This axle joins a robot's wheel to its gearmotor and carries 350 N, with up to 40 N m of torque; 80 are needed a year. Distances are from the wheel's middle plane, outward positive. The motor's 16 mm shaft has its shoulder at −85 and its end at −45, with a 5 × 5 × 28 key and an M6 end thread for a 21 mm washer, fitted from outside. A 30 × 42 × 7 bearing sits centred on 0 in a fixed tube, which has a 38 mm bore inward of −4.5 and ends at 4.5. A drum hub with a 50 mm bore ends at 37. Outside it lies a 3 mm wheel plate, its inner face at 43, with a 54.3 mm bore; four M6 screws on a 68 mm circle pass the plate and enter the hub.

Torque comes in through a key, and the weight goes out through a bearing in the wheel's middle plane. Both call for steel, turned from C45 bar.

At 40 N m the key pushes with 40/0.008 = 5,000 N. On the 2 × 23 mm of key side that stands out of the shaft that is 109 MPa, which C45 bears easily.

The 16 mm bore runs from −85 to −43. Its outer face stands 2 mm beyond the motor shaft's end, so the washer pulls the axle home and not itself onto the shaft. From there a 22 mm well opens outward. It passes washer and screw, and since the keyway reaches only 10.3 mm from the axis, the broach runs out into the well.

An 80 mm flange, 6 mm thick, fills the gap between hub and plate. A pilot on each side centres them, so the four screws only clamp.

The model, in CadQuery:

```python
"""Wheel axle."""

import cadquery as cq

SLIP = 0.02
SEAT = 0.005
LEAD = 0.5
CLEAR = {2: 2.4, 2.5: 2.9, 3: 3.4, 4: 4.5, 5: 5.5, 6: 6.6, 8: 9.0}
PLATE_IN = 43
HUB_R, HUB_PILOT_R, HUB_ROOM_R, HUB_WELL_R = 40, 27, 25, 11
HUB_BORE, HUB_PCD, HUB_FLANGE = 16, 68, 6
HUB_INNER, HUB_SEAT, HUB_OUTER = -85, -43, 49
WHEEL_BEARING = (30, 42, 7)
KEY = (5, 5, 28)  # DIN 6885


def race(size):
    """Outside radius of a ball bearing's inner ring."""
    bore, outside, _ = size
    return round(bore / 2 + 0.16 * (outside - bore), 2)


HUB_FACE = PLATE_IN - HUB_FLANGE


def wheel_axle_profile():
    """Its bearing lies in the wheel's middle plane, so the robot's weight passes the gearbox by."""
    r = HUB_BORE / 2
    journal = WHEEL_BEARING[0] / 2 + SEAT
    half = WHEEL_BEARING[2] / 2
    shoulder = race(WHEEL_BEARING) - 0.4
    pilot = HUB_ROOM_R - SLIP
    return [
        (r, HUB_INNER + LEAD),
        (r + LEAD, HUB_INNER),
        (journal - 1.5, HUB_INNER),
        (journal - 0.5, HUB_INNER + 1),
        (journal - 0.5, -half - 2),
        (journal, -half - 0.5),
        (journal, half),
        (shoulder, half),
        (shoulder, HUB_FACE - 7),
        (shoulder + 3, HUB_FACE - 4),
        (pilot - LEAD, HUB_FACE - 4),
        (pilot, HUB_FACE - 4 + LEAD),
        (pilot, HUB_FACE),
        (HUB_R, HUB_FACE),
        (HUB_R, PLATE_IN),
        (HUB_PILOT_R, PLATE_IN),
        (HUB_PILOT_R, HUB_OUTER - 1),
        (HUB_PILOT_R - 1, HUB_OUTER),
        (HUB_WELL_R, HUB_OUTER),
        (HUB_WELL_R, HUB_SEAT),
        (r, HUB_SEAT),
    ]


KEYWAY = HUB_BORE / 2 + 2.3

axle = cq.Workplane("XZ").polyline(wheel_axle_profile()).close().revolve(360, (0, 0), (0, 1))

keyway = cq.Workplane("XY", origin=(0, 0, HUB_INNER)).box(
    KEYWAY, KEY[0], HUB_SEAT - HUB_INNER, centered=(False, True, False)
)

wheel_axle_holes = (
    cq.Workplane("XY", origin=(0, 0, HUB_FACE))
    .polarArray(HUB_PCD / 2, 0, 360, 4)
    .circle(CLEAR[6] / 2)
    .extrude(HUB_FLANGE)
)

result = axle.cut(keyway).cut(wheel_axle_holes)
```
